This lid closes the top of a robot's rear bay and carries two strap rollers beneath it. Measure x rearward from the robot's middle and y to its right.

It rests on rails at y = ±115 to ±135, with M5 screws at (160, ±125) and (196, ±125). A hatch ends at x = 144 and needs 2 mm of gap. The rear wall is at x = 206, the side walls at y = ±135.

A strap 15 mm wide across y rises at (176, ±90) from a roller 17 mm below and may swing 10 degrees. Each roller's bracket hangs on M4 press-in studs at x = 156 and 200, y = ±90. A cable reel hangs on M3 screws at (154, ±38), and its cable leaves through an 8 mm eyelet at (176, 58).

One strap can pull its roller up with 600 N. Fifty a year.

The lid spans 250 mm between its screws, and the load acts 35 mm from one end: 600 x 35 x 215 / 250 = 18 N m. Across the strap window and the stud holes, a flat 2 mm sheet keeps about 26 mm³ of section modulus. That means 690 MPa, so it would fold up. A flange 20 mm deep along the hatch side raises the modulus to some 218 mm³, and the stress there falls to 83 MPa, which 5052-H32 takes easily.

So it is laser-cut and bent once. The flange runs from y = -112 to 112 to drop between the rails. Beyond it the sheet stays flat and rests on them, with a 2 mm relief slot at each end of the bend. There the lever to the screw heads is only 8 mm, so the flat sheet sees about 120 MPa.

The strap windows are 12.5 x 22 mm, which leaves 3.5 mm beside the strap. At 10 degrees, over 19 mm to the lid's top, it moves 3.4. The outline leaves 0.3 mm to the walls.

CAD program (CadQuery, mm):

```python
"""Rear lid."""

import math

import cadquery as cq

CLEAR = {2: 2.4, 2.5: 2.9, 3: 3.4, 4: 4.5, 5: 5.5, 6: 6.6}  # clearance holes
SHEET = 2
BEND_R = 2
HALF_L = 208
HALF_W = 137
RAIL = 20
SEAM = 0.3
SILL_Y = HALF_W - SHEET - RAIL / 2
HATCH_X = 144
HATCH_SEAM = 2
LID_SCREW_X = 196
LID_FLANGE, LID_RELIEF = (224, 20), (2, 5)  # length and depth: 600 N on one strap cause 83 MPa across its window and about 120 MPa in the flat ends
STRAP_X = 176
STRAP_Y = 90
FORK_STUDS = (-20, 24)
STRAP_WINDOW = (-8, 4.5, 22)
CONE_X = 160
REEL_SCREWS = [(-154, 38), (-154, -38)]
REEL_OUT = (-STRAP_X, -58)
EYELET = (5, 8, 11, 1.5)  # bore, neck, flange, its height

LID_X = (HATCH_X + HATCH_SEAM, HALF_L - SHEET - SEAM)
LID_W = 2 * (HALF_W - SHEET - SEAM)
LID_STUDS = [(STRAP_X + x, s * STRAP_Y) for s in (1, -1) for x in FORK_STUDS]
REAR_LID_HOLES = [(-REEL_OUT[0], -REEL_OUT[1], EYELET[1] + 0.1)]
REAR_LID_SCREWS = [(-x, -y) for x, y in REEL_SCREWS]


def lid_openings(more):
    openings = strap_windows()
    for x, y, d in [*[(x, s * SILL_Y, CLEAR[5]) for s in (1, -1) for x in (CONE_X, LID_SCREW_X)], *more]:
        openings = openings.union(cq.Workplane("XY").moveTo(x, y).circle(d / 2).extrude(SHEET))
    reliefs = (
        cq.Workplane("XY")
        .pushPoints([(LID_X[0], s * (LID_FLANGE[0] + LID_RELIEF[0]) / 2) for s in (1, -1)])
        .slot2D(2 * LID_RELIEF[1] + LID_RELIEF[0], LID_RELIEF[0])
        .extrude(SHEET)
    )
    return openings.union(reliefs)


def strap_windows():
    x0, x1, width = STRAP_WINDOW
    return (
        cq.Workplane("XY")
        .pushPoints([(STRAP_X + (x0 + x1) / 2, s * STRAP_Y) for s in (1, -1)])
        .rect(x1 - x0, width)
        .extrude(SHEET)
        .edges("|Z")
        .fillet(3)
    )


(length, depth), fold = LID_FLANGE, LID_X[0] + BEND_R + SHEET
outer = (BEND_R + SHEET) * math.sqrt(0.5)
inner = BEND_R * math.sqrt(0.5)

flange = (
    cq.Workplane("XZ")
    .moveTo(LID_X[0], SHEET - depth)
    .lineTo(LID_X[0], -BEND_R)
    .threePointArc((fold - outer, outer - BEND_R), (fold, SHEET))
    .lineTo(fold, 0)
    .threePointArc((fold - inner, inner - BEND_R), (LID_X[0] + SHEET, -BEND_R))
    .lineTo(LID_X[0] + SHEET, SHEET - depth)
    .close()
    .extrude(length / 2, both=True)
)

lid = (
    cq.Workplane("XY")
    .moveTo(sum(LID_X) / 2, 0)
    .rect(LID_X[1] - LID_X[0], LID_W)
    .extrude(SHEET)
    .moveTo(LID_X[0], 0)
    .rect(2 * (fold - LID_X[0]), length)
    .cutBlind(SHEET)
    .union(flange)
    .cut(lid_openings(REAR_LID_HOLES))
)
for points, d in ((LID_STUDS, 4), (REAR_LID_SCREWS, CLEAR[3])):
    lid = lid.cut(cq.Workplane("XY").pushPoints(points).circle(d / 2).extrude(SHEET))

result = lid
```
